Design the left half of a fuse switch's mechanism housing: 10,000 a year, dry cabinet, V-0 if plastic. Sizes are in mm from where spindle and cross shaft meet: x right, y back, z up.

The right half joins at x 0, with four 2.45 mm pegs, 3 long, at y -15.8 and 23, z ±26. Outer face x -22, back y 27.5.

Crank on the x axis: 24.8 journal, x -22 to -20. Stop its 9 mm bosses (radius 16, x -17 to -1.2) at 41° above and below straight back, against 13.6 N m.

Spring seats: 5 mm trunnions, x -10 to -7.3, y 3.1, z ±44.9; 142 N each.

Pinion: 12 mm journal along y, -20 to -17.

Hood: lugs 2 × 5.8, y -21.5, z ±12.

M4 tie rods end at x -18.2: y -11, z ±41.5 and y 22.5, z 0. Nuts 7 across flats, 5 high.

Feet: 3.5 mm screws from behind, x -16.5, z ±43.3.

This half carries bearings, end stops and clamping nuts. Injection moulding in glass-filled PA6 V0 forms it whole with 2 mm outer walls.

The crank turns in a 25 mm hole. At each end of its throw a boss meets a shoulder that rises from the wall to x -1.4. The load, 13.6 N m / 16 mm = 850 N, so spreads over 15.6 mm of boss.

The trunnions sit in 5.2 mm blind bores. Two recesses, 10 mm deep in the outer face, bring the wall in behind them, where it is 1.5 mm thick. The bearings then stand about 3 mm off the wall; from the outer wall it would be nearly 13.

Hexagonal pockets keep the nuts from turning. At 11 mm deep, they let each rod pass 2.2 mm through its nut and still end 3.8 mm below the face.

A 3 mm bulkhead has half the pinion's 12.25 mm bore. Ledges on the back keep the feet from turning.

The part in FreeCAD (millimetres):

```python
"""Mechanism shell left."""

import math
import FreeCAD as App
import Part
from FreeCAD import Vector

X = Vector(1, 0, 0)
Y = Vector(0, 1, 0)
DRAFT = 0.6
WALL = 2
BACK = 27.5
TIES = [(-11, 41.5), (-11, -41.5), (22.5, 0)]
TIE_BORE = 4.4
TIE_BOSS = 7.6
TRAP_DEEP = 11
THROW = 90
HEEL = 17
CRANK_R, ANCHOR_R, DEAD_CENTRE = 16, 45, 86
PIN_BOSS = 9
ROD_T = 2
COLLAR_X = ROD_T / 2 + 0.2
TRUNNION_D = 5
TRUNNION_X = 7.3
PINION_D = 12
MECH_LEFT = 22
JOINT = -25
BULKHEAD = -20
HOOD_TOP = 49
MECH = [(JOINT, HOOD_TOP), (-23, 53), (-12, 53), (10, 50.6), (16, 48.2), (BACK, 48)]
RECESS, RECESS_DEEP = [(-12.5, 60), (-12.5, 53.5), (-1, 47.5), (-3.5, 29.5), (15, 22.5), (18, 30), (18, 60)], 10
MECH_PEGS, POST_CORE = [(y, z) for y in (-15.8, 23) for z in (26, -26)], 11
HOOD_LUG = (-22.6, -20.4, 9, 15)
COUPLING_D = 25
SCREW_L = 9.5
PILOT_D = 2.9
FOOT_T = 1.5
FOOT_W = 9.5
FOOT_Z = 43.3
FOOT_IN = 5.5
FOOT_KEY = (FOOT_Z - FOOT_W / 2 - 2.5, FOOT_Z - FOOT_W / 2 - 0.1)


def polar(r, angle):
    return r * math.cos(math.radians(angle)), r * math.sin(math.radians(angle))


PIN_ANGLES = [end * DEAD_CENTRE + THROW / 2 for end in (1, -1)]
ANCHORS = [polar(ANCHOR_R, end * DEAD_CENTRE) for end in (1, -1)]


def drawn_in(way, draft=DRAFT):
    """How far the draft draws a wall in over this way."""
    return abs(way) * math.tan(math.radians(draft))


def arc(centre, start, end):
    """The shorter arc between two points."""
    middle = ((start + end) * 0.5 - centre).normalize()
    return Part.Arc(start, centre + middle * (start - centre).Length, end).toShape()


def outline(x, corners, inset=0):
    """The edges at x of a profile with anticlockwise corners (y, z, radius), drawn in by the inset."""
    points = [Vector(x, y, z) for y, z, r in corners]
    turns = []
    for i, (y, z, r) in enumerate(corners):
        u = (points[i] - points[i - 1]).normalize()
        v = (points[(i + 1) % len(points)] - points[i]).normalize()
        miter = (X.cross(u) + X.cross(v)) * (1 / (1 + u.dot(v)))
        p = points[i] + miter * inset
        if r:
            bend = X.dot(u.cross(v))
            way = 1 if bend > 0 else -1  # -1 in a hollow corner
            radius = r - way * inset
            reach = radius * abs(bend) / (1 + u.dot(v))
            turns.append((p - u * reach, p + v * reach, p + miter * (way * radius)))
        else:
            turns.append((p, p, None))
    edges = []
    for (start, end, centre), following in zip(turns, turns[1:] + turns[:1]):
        if centre is not None:
            edges.append(arc(centre, start, end))
        edges.append(Part.LineSegment(end, following[0]).toShape())
    return edges


def between(low, high):
    """The solid between two profiles whose edges go in pairs: flat walls and cones."""
    faces = [Part.Face(Part.Wire(low)), Part.Face(Part.Wire(high))]
    for a, b in zip(low, high):
        a0, a1 = a.valueAt(a.FirstParameter), a.valueAt(a.LastParameter)
        b0, b1 = b.valueAt(b.FirstParameter), b.valueAt(b.LastParameter)
        if isinstance(a.Curve, Part.Circle):
            angle = math.degrees(a.LastParameter - a.FirstParameter)
            faces.append(Part.LineSegment(a0, b0).toShape().revolve(a.Curve.Center, a.Curve.Axis, angle))
        else:
            faces.append(Part.Face(Part.makePolygon([a0, a1, b1, b0, a0])))
    return Part.makeSolid(Part.makeShell(faces))


def pull(corners, x, way, draft=DRAFT, inset=0):
    """Extrudes a profile along x, its walls drawn in by the draft."""
    low = outline(x, corners, inset)
    if not draft:
        return Part.Face(Part.Wire(low)).extrude(X * way)
    return between(low, outline(x + way, corners, inset + drawn_in(way, draft)))


def rect(u0, u1, v0, v1, r=0):
    return [(u0, v0, r), (u1, v0, r), (u1, v1, r), (u0, v1, r)]


def discs(d, places, x, way, draft=DRAFT):
    r = d / 2
    points = [Vector(x, y, z) for y, z in places]
    if not draft:
        return [Part.makeCylinder(r, abs(way), p, X * way) for p in points]
    return [Part.makeCone(r, r - drawn_in(way, draft), abs(way), p, X * way) for p in points]


def and_below(upper):
    """Completes an upper half."""
    return [upper, upper.mirror(Vector(0, 0, 0), Vector(0, 0, 1))]


def stop(x, angle, inset=0):
    """The edges of a shoulder that wraps the ends of two arms, which lie at this angle to either side of y."""
    r = 0.5
    half = PIN_BOSS / 2
    hub = COUPLING_D / 2 + 1
    rim = CRANK_R + half - 0.8
    axis = Vector(x, 0, 0)
    c, s = polar(1, angle)
    sides = []
    for up in (1, -1):
        along, across = Vector(0, c, up * s), Vector(0, s, -up * c)
        pin = axis + along * CRANK_R
        # centres of the rounded corners at the hub and at the rim
        heel = axis + along * math.sqrt((hub + r) ** 2 - (half + r) ** 2) + across * (half + r)
        reach = ((rim - r) ** 2 - (half + r) ** 2 + CRANK_R ** 2) / (2 * CRANK_R)
        toe = axis + along * reach + across * math.sqrt((rim - r) ** 2 - reach ** 2)
        sides.append([
            axis + (heel - axis) * ((hub + inset) / (hub + r)),
            heel - across * (r - inset),
            pin + across * (half + inset),
            pin + (toe - pin) * ((half + inset) / (half + r)),
            axis + (toe - axis) * ((rim - inset) / (rim - r)),
            heel, pin, toe,
        ])
    chains = []
    for p0, p1, p2, p3, p4, heel, pin, toe in sides:
        chains.append([arc(heel, p0, p1), Part.LineSegment(p1, p2).toShape(), arc(pin, p2, p3), arc(toe, p3, p4)])
    upper, lower = sides
    return chains[0] + [arc(axis, upper[4], lower[4])] + chains[1][::-1] + [arc(axis, lower[0], upper[0])]


inner = MECH_LEFT - WALL
floor = MECH_LEFT - RECESS_DEEP - 1
whole = [(y, -z) for y, z in MECH] + MECH[::-1]
rounded = [(y, z, 1.5 if y > JOINT else 0) for y, z in whole]
sharp = [(y, z, 0) for y, z in whole]
recess = [(y, z, 2.5 if z < 50 else 0) for y, z in RECESS]

plate = pull(rounded, -inner, -WALL, 0)
plate = plate.makeFillet(1, [e for e in plate.Edges
                             if e.CenterOfMass.x < -MECH_LEFT + 0.01 and e.CenterOfMass.y > JOINT + 0.01])
room = pull(sharp, 0, -inner, inset=WALL + 0.1)
room = room.fuse(pull(rect(JOINT - 1, BULKHEAD + 1, WALL - HOOD_TOP, HOOD_TOP - WALL), 0, -inner))
room = room.cut(pull(rect(BULKHEAD, -HEEL, -60, 60), 0, -inner, -DRAFT))
shell = pull(rounded, -inner, inner).fuse(plate).cut(room)

# walls round the recesses and nut traps
walls = and_below(pull(recess, -inner, RECESS_DEEP - 0.5, inset=-WALL - 0.3))
walls += discs(12, TIES, -inner, RECESS_DEEP - 0.5)
walls += discs(11.6, TIES, -inner, TRAP_DEEP)
bounds = Part.Face(Part.Wire(outline(-inner - 1, sharp, 1))).extrude(X * (TRAP_DEEP + 2))
added = [wall.common(bounds) for wall in walls]

added += discs(TIE_BOSS, TIES, -inner, inner)
added += discs(6, MECH_PEGS, -inner, inner)
added += discs(TRUNNION_D + 4.4, ANCHORS, -floor, floor - TRUNNION_X)  # bearings of the spring seats

# the rear stop meets the whole length of the crank's bosses
low, high = 2.7, inner - COLLAR_X - 0.2
rear = Part.Face(Part.Wire(stop(-inner, 180 - PIN_ANGLES[0]))).extrude(X * low)
added.append(rear.rotated(Vector(0, 0, 0), X, 180))
coring = rect(0, CRANK_R + 1.2, PIN_BOSS / 2 - 7.4, 7.4 - PIN_BOSS / 2, 1.2)
foot = Part.Face(Part.Wire(stop(-inner, -PIN_ANGLES[1]))).extrude(X * low)
added.append(foot.cut(pull(coring, -inner, low, 0)))
tall = between(stop(low - inner, -PIN_ANGLES[1], drawn_in(low)), stop(high - inner, -PIN_ANGLES[1], drawn_in(high)))
added.append(tall.cut(pull(coring, low - inner, high - low, -DRAFT, -drawn_in(low))))

# ledges on the back that keep the feet from turning
for way in (8.5, -0.9):
    added += and_below(pull(rect(BACK - 1, BACK + 1.2, *FOOT_KEY), -inner - 0.1, way))
# bosses for the feet
added += and_below(pull(rect(BACK - 9, BACK - 1, FOOT_Z - 3.4, FOOT_Z + 4), -inner, 7))

for body in added:
    shell = shell.fuse(body)
shell = shell.removeSplitter()

holes = discs(TRUNNION_D + 0.2, ANCHORS, -TRUNNION_X, -3, 0)
holes.append(Part.makeCylinder((PINION_D + 0.25) / 2, 5, Vector(0, BULKHEAD - 1, 0), Y))
holes += and_below(pull(rect(*HOOD_LUG), -MECH_LEFT, WALL, 0))
holes += discs(TIE_BORE, TIES, -MECH_LEFT, MECH_LEFT, -DRAFT)
holes += discs(3, MECH_PEGS, -MECH_LEFT, POST_CORE)  # the posts are cored
holes += and_below(Part.makeCylinder(PILOT_D / 2, SCREW_L - FOOT_T + 0.5,
                                     Vector(FOOT_IN - MECH_LEFT, BACK, FOOT_Z), Y * -1))

# sunk into the outer face: two recesses, and traps for the tie rod nuts
holes += and_below(pull(recess, -MECH_LEFT, RECESS_DEEP, 3))
for y, z in TIES:
    nut = [polar(3.7 / math.cos(math.radians(30)), 30 + 60 * i) for i in range(6)]
    holes.append(pull([(y + u, z + v, 0) for u, v in nut], -MECH_LEFT, TRAP_DEEP))

holes += discs(COUPLING_D, [(0, 0)], -MECH_LEFT, WALL, 0)
holes += discs(2.6, MECH_PEGS, 0, POST_CORE + WALL - MECH_LEFT)

for hole in holes:
    shell = shell.cut(hole)

result = shell.removeSplitter()
Part.show(result)
```
